An upright traction motor has to stand on the turning ring of a truck's steering bearing. Design the piece between them. Datum: the steering axis and the ring's top face.

The ring has a 115 mm bore and M8 threads on a 139 mm circle, at 15° and every 60° from there. The motor's face lies 35 mm higher. It has a 110 mm pilot 4 mm long, a 166 mm flange, and holes for four M8 on 145 mm at 0°, 90°, 180° and 270°. Its shaft turns in a 36 mm sleeve down the middle. A fixed plate surrounds the ring, with a 192 mm hole, up to 13 mm high.

Your piece also holds a hardened 12 x 80 mm pin, radial at 225° and 24 mm up, ending at 138 mm radius. It hits fixed stops at 128 mm radius with up to 400 Nm of steering torque. Motor and brake weigh 11 kg. 300 a year.

Motor and gearbox must stay in line, so both centring faces belong on one turned piece. I turn it from 6061-T6 aluminium: a ring 166 mm across and 35 mm high, with a 60 mm bore that clears the sleeve. A 5 mm spigot enters the bearing ring, and a 5 mm recess takes the motor's pilot.

Six screws go down into the ring. Their heads sink 12 mm, so they lie below the motor's face. Four M8 threads, 20 mm deep, hold the motor between them.

The stop pin sets the hardest load: 400 Nm / 0.128 m = 3.1 kN, 45 mm outside the rim. With the pin 25 mm deep, the pressure at the hole's mouth is 10 + 144 = 154 MPa, against about 275 MPa yield for this alloy. The hole is reamed to 11.97 mm, so that the pin presses in and stays.

The model, in OpenSCAD:

```openscad
// Motor adapter.

$fn = 96;

SLEW_BORE = 115;
SLEW_INNER = 139;
SLEW_LAND = 166;
SPIGOT = 5;
SEAT_PLAY = 0.04;
ADAPTER_H = 35;
ADAPTER_BORE = 60;
STOP_PIN_Z = 24;
STOP_PIN_DEEP = 25;
DOWEL_D = 12;
DOWEL_GRIP = 0.03;
DOWEL_HOLE = DOWEL_D - DOWEL_GRIP;
COUNTERBORE = 15;
ADAPTER_SINK = 12;
MOTOR_THREAD = 20;
HOME_ANGLE = 225;
MOTOR_PILOT = 110;
MOTOR_PCD = 145;

// M8
THREAD_D = 8;
PITCH = 1.25;
TAP_DRILL = 6.8;
CLEAR = 9;

spigot = (SLEW_BORE - SEAT_PLAY) / 2;
pilot = (MOTOR_PILOT + SEAT_PLAY) / 2;
rim = SLEW_LAND / 2;
eps = 0.01;

module circle_of(pcd, count, start = 0) {
    for (k = [0 : count - 1])
        rotate([0, 0, start + 360 * k / count])
            translate([pcd / 2, 0, 0])
                children();
}

module blind_thread(depth) {
    translate([0, 0, -depth])
        cylinder(d = THREAD_D, h = depth + eps);
    translate([0, 0, -depth - 3 * PITCH])
        cylinder(d = TAP_DRILL, h = depth + 3 * PITCH + eps);
}

module counterbore_hole() {
    translate([0, 0, -ADAPTER_H - eps])
        cylinder(d = CLEAR, h = ADAPTER_H + 2 * eps);
    translate([0, 0, -ADAPTER_SINK])
        cylinder(d = COUNTERBORE, h = ADAPTER_SINK + eps);
}

// The section (radius, height) of the turned piece, revolved about z.
module blank() {
    rotate_extrude($fn = 360)
        polygon([
            [ADAPTER_BORE / 2, -SPIGOT],
            [spigot - 1, -SPIGOT],
            [spigot, 1 - SPIGOT],
            [spigot, 0],
            [rim, 0],
            [rim, ADAPTER_H - 1],
            [rim - 1, ADAPTER_H],
            [pilot + 1, ADAPTER_H],
            [pilot, ADAPTER_H - 1],
            [pilot, ADAPTER_H - SPIGOT],
            [ADAPTER_BORE / 2, ADAPTER_H - SPIGOT]
        ]);
}

module adapter() {
    difference() {
        blank();

        translate([0, 0, ADAPTER_H]) {
            circle_of(SLEW_INNER, 6, 15) counterbore_hole();
            circle_of(MOTOR_PCD, 4) blind_thread(MOTOR_THREAD);
        }

        rotate([0, 0, HOME_ANGLE])
            translate([rim - STOP_PIN_DEEP, 0, STOP_PIN_Z])
                rotate([0, 90, 0])
                    cylinder(d = DOWEL_HOLE, h = STOP_PIN_DEEP + eps);
    }
}

adapter();
```
